This panel closes the electrics bay at the back of a soldering robot and carries its connections. Datum: x from the cabinet's centre, z from the bench; its inner face lies at y 749.5.

- Columns offer M4 threads at x ±331, z 70 and 145. The bay runs from z 25 to the decks.
- Two decks, underside z 170.5, need their rear edges carried between x 57 and 317 on each side. The table axis ends at y 743 and rises through deck level between x ±56; above z 193 its cover reaches x ±66.
- Two 80 mm fans, holes on a 71.5 mm square, at (−115, 105) and (−215, 110); the bay needs a further air opening.
- Mains inlet, 47.6 × 27.6 body at (215, 115), M3 screws 60 apart.
- Air service unit outside, M3 at x 115 and 135, z 103, with its cable at (125, 147).
- Two 14 mm air unions at (152, 56) and (172, 76).
- A belt tension screw at (0, 147) must be reachable with a key.

The panel carries mains parts and must be earthed. We build 200 a year.

With mains parts on it, the panel should be metal and bonded. It is 1.5 mm DC01, laser cut, bent and powder coated, with a hole for an M4 earth stud at (262, 66.5), near the inlet.

The sheet is 680 mm wide and runs from z 25 to 167.5. Two lips, each 230 mm long, fold inward at z 170.5 and carry the decks' rear edges. They reach in to y 735.5, and the table axis comes back to y 743, so one continuous lip would hit it. They start at x ±81.5 instead.

Each fan blows through eight slots of 56 × 5 mm, which leave bars across the opening as a finger guard. Fourteen more slots of 60 × 5 mm near the middle are the further air opening.

Inlet and service unit are screwed on from outside, so their M3 threads are self-clinching nuts in 4.2 mm holes. An 8 mm hole at (0, 147) admits the key for the belt.

CAD program (FreeCAD, mm):

```python
"""Lower rear panel."""

import FreeCAD as App
import Part
from FreeCAD import Vector
import math

CLEAR = {2: 2.4, 2.5: 2.9, 3: 3.4, 4: 4.5, 5: 5.5, 6: 6.6, 8: 9}                       # ISO 273
CLINCH_HOLE = 4.2                                                                      # M3 self-clinching nuts and standoffs


def grid(us, vs):
    return [(u, v) for u in us for v in vs]


def both(half, middle=0):
    return (middle - half, middle + half)


def row(first, pitch, count):
    return [first + k * pitch for k in range(count)]


def square(side, u=0, v=0):
    return grid(both(side / 2, u), both(side / 2, v))


def block(xs, ys, zs, radius):
    """A box between limits, with the edges along Y rounded."""
    box = Part.makeBox(xs[1] - xs[0], ys[1] - ys[0], zs[1] - zs[0], Vector(xs[0], ys[0], zs[0]))
    edges = [e for e in box.Edges if abs(e.Vertexes[0].Y - e.Vertexes[1].Y) > 1e-6]
    return box.makeFillet(radius, edges)


def slots(length, width, points):
    r = width / 2
    h = length / 2 - r
    shapes = []
    for x, z in points:
        a, b = Vector(x - h, REAR, z - r), Vector(x + h, REAR, z - r)
        c, d = Vector(x + h, REAR, z + r), Vector(x - h, REAR, z + r)
        wire = Part.Wire([
            Part.LineSegment(a, b).toShape(),
            Part.Arc(b, Vector(x + h + r, REAR, z), c).toShape(),
            Part.LineSegment(c, d).toShape(),
            Part.Arc(d, Vector(x - h - r, REAR, z), a).toShape(),
        ])
        shapes.append(Part.Face(wire).extrude(Vector(0, SHEET, 0)))
    return shapes


def holes(points, d):
    return [Part.makeCylinder(d / 2, SHEET, Vector(x, REAR, z), Vector(0, 1, 0)) for x, z in points]


def fold(start, end, bottom, front, top, t):
    """Bent sheet, seen along X. The bend has an inner radius of t."""
    back = REAR + t
    y, z = back - 2 * t, top - 2 * t                   # centre of the bend
    k = math.sqrt(0.5)

    def at(v, w):
        return Vector(start, v, w)

    wire = Part.Wire([
        Part.LineSegment(at(back, bottom), at(back, z)).toShape(),
        Part.Arc(at(back, z), at(y + 2 * t * k, z + 2 * t * k), at(y, top)).toShape(),
        Part.LineSegment(at(y, top), at(front, top)).toShape(),
        Part.LineSegment(at(front, top), at(front, top - t)).toShape(),
        Part.LineSegment(at(front, top - t), at(y, top - t)).toShape(),
        Part.Arc(at(y, top - t), at(y + t * k, z + t * k), at(back - t, z)).toShape(),
        Part.LineSegment(at(back - t, z), at(back - t, bottom)).toShape(),
        Part.LineSegment(at(back - t, bottom), at(back, bottom)).toShape(),
    ])
    return Part.Face(wire).extrude(Vector(end - start, 0, 0))


SHEET = 1.5
BOTTOM = 25
DECK = 172
DECK_UNDER = DECK - SHEET
BASE_UNDER = BOTTOM + SHEET
BASE_THICK = 10
BASE = BASE_UNDER + BASE_THICK
COLUMN_REAR = 748
REAR = COLUMN_REAR + SHEET                             # inner face of the rear panels
REAR_HALF = 340
REAR_SCREW_X = 331
REAR_SCREWS = dict(lower=(70, 145), window=(205, 415), upper=(495, 675, 855))
KEY_HOLE = 8                                           # for the hexagon key to the belt's tension screw
SILL_IN = 318

SMALL_HOLE = 8
TENSION_V = 17
Y_SEAT = 130
STAND_HALF = 75
REAR_EARTH = (262, BASE + 30)
BASE_FANS = [(-115, 105), (-215, 110)]
BASE_FAN_HOLES = 71.5
INLET, INLET_CUT, INLET_SCREWS = (215, 115), (48, 28), 30
SERVICE_X = (92, 125, 155)
SERVICE_Z = (110, 138)
SERVICE_SCREWS, DUMP_CABLE, AIR_INLETS = grid(both(10, SERVICE_X[1]), [SERVICE_Z[0] - 7]), (SERVICE_X[1], SERVICE_Z[1] + 9), [(152, 56), (172, 76)]

panel = block(both(REAR_HALF), (REAR, REAR + SHEET), (BOTTOM, DECK_UNDER - 2 * SHEET), 2)
folds = [fold(*both(115, middle), DECK - 15, REAR - 14, DECK_UNDER, SHEET)
         for middle in both((STAND_HALF + SILL_IN) / 2)]
panel = panel.fuse(folds).removeSplitter()

cuts = holes(grid(both(REAR_SCREW_X), REAR_SCREWS["lower"]), CLEAR[4])
for x, z in BASE_FANS:
    cuts += slots(56, 5, grid([x], row(z - 28, 8, 8)))
    cuts += holes(square(BASE_FAN_HOLES, x, z), CLEAR[4])
cuts += slots(60, 5, grid(both(35), row(55, 9, 7)))
cuts.append(block(both(INLET_CUT[0] / 2, INLET[0]), (REAR, REAR + SHEET), both(INLET_CUT[1] / 2, INLET[1]), 2))
for d, points in ((CLINCH_HOLE, grid(both(INLET_SCREWS, INLET[0]), [INLET[1]]) + SERVICE_SCREWS), (4, [REAR_EARTH]), (14.3, AIR_INLETS), (SMALL_HOLE, [DUMP_CABLE]),
                  (KEY_HOLE, [(0, Y_SEAT + TENSION_V)])):
    cuts += holes(points, d)

result = panel.cut(cuts)
Part.show(result)
```
